Our robot charges through a coil on its nose, and this is the cover over it. The datum is the centre of the metal base's front face, which is 156 mm wide and 118 high. Pockets take 21 by 22 mm off each of its corners, for the heads of the M5 screws, and 104 by 76 mm out of its middle.

The coil is 106 by 92 mm with 12 mm corners and 9 mm thick. It works at 85 kHz, so nothing conductive may lie ahead of it, and it should sit as far forward as possible. Its leads need 15 mm to bend between base and coil.

The base has four 3.4 mm holes at ±62, ±24, open to a screwdriver from behind. It is itself held by M5 screws with 8.5 mm heads at ±68, ±45, which must be reachable from the front with the cover on.

The robot can lean on its dock with 300 N, spread over the cover. Rain and sun all year. 150 a year.

Metal ahead of the coil would heat up and block the field, so the cover is plastic: ASA, for the sun. It is injection moulded because it needs four tall posts inside a closed box.

The outline is 154 by 116 mm, 1 mm inside the base's edge, with the four corners cut away so that a key reaches the M5 heads. At these corners the rim overhangs the base's pockets by up to 0.8 mm, and over 3 mm of it still lies on metal. The cover is 31 mm deep with 3 mm walls, which grow to between 3.5 and 4.2 mm at the cut corners. The coil is bonded straight behind the front wall, which leaves about 19 mm for its leads.

A 300 N push bends the front wall most: as a plate held at its edges, it sees about 0.45 x 300 / (154 x 116) x 110² / 3² = 10 MPa, roughly a quarter of what ASA bears. The posts, 7.5 mm across at their ends, take M3 brass inserts, and screws come from behind, so the front has no holes for water. The rim is plain and keeps no rain out by itself, so it is bedded on the base in a sealant that doesn't set. All walls have 0.6° of draft, and the front edge is rounded by 1.5 mm.

The part in CadQuery (millimetres):

```python
"""Receiver lid."""

import math
import cadquery as cq

DRAFT = 0.6  # of all mouldings
SHELL = 3
RECEIVER_W = 156
RECEIVER_H = 118
RECEIVER_LID = 31
RECEIVER_NOTCH = (24, 23)
LID_SCREWS = [(a * 62, z) for a in (-1, 1) for z in (-24, 24)]


def tan(a):
    return math.tan(math.radians(a))


def boss(places, d, length, hole):
    """A moulded post that ends at each place, d across there, and widens toward its root; it is cored out behind an insert's seat."""
    seat = 2 * hole - 1.5
    post = (
        cq.Workplane("XZ")
        .polyline([
            (hole / 2, 0),
            (d / 2, 0),
            (d / 2 + length * tan(DRAFT), length),
            (hole / 2 - (length - seat) * tan(DRAFT), length),
            (hole / 2, seat),
        ])
        .close()
        .revolve(360, (0, 0, 0), (0, 1, 0))
        .val()
    )
    return cq.Workplane("XY").pushPoints(places).eachpoint(lambda loc: post.moved(loc))


def receiver_outline(inset):
    w, h, (a, b) = RECEIVER_W / 2 - inset, RECEIVER_H / 2 - inset, RECEIVER_NOTCH
    quarter = [(w, h - b), (w - a + 6, h - b + 3), (w - a, h)]
    half = [(x, -y) for x, y in quarter[::-1]] + quarter
    corners = half + [(-x, -y) for x, y in half]
    outer = ">X or <X or >Y or <Y"
    return (
        cq.Sketch()
        .polygon(corners + corners[:1])
        .vertices(f"not ({outer})")
        .fillet(9)
        .reset()
        .vertices(outer)
        .fillet(2)
        .reset()
    )


cavity = (
    cq.Workplane("XY")
    .placeSketch(receiver_outline(1 + SHELL))
    .extrude(RECEIVER_LID - SHELL, taper=DRAFT)
)

lid = (
    cq.Workplane("XY")
    .placeSketch(receiver_outline(1))
    .extrude(RECEIVER_LID, taper=DRAFT)
    .faces(">Z")
    .edges()
    .fillet(1.5)
    .cut(cavity)
    .union(boss(LID_SCREWS, 7.5, RECEIVER_LID - SHELL, 4))
)

result = lid
```
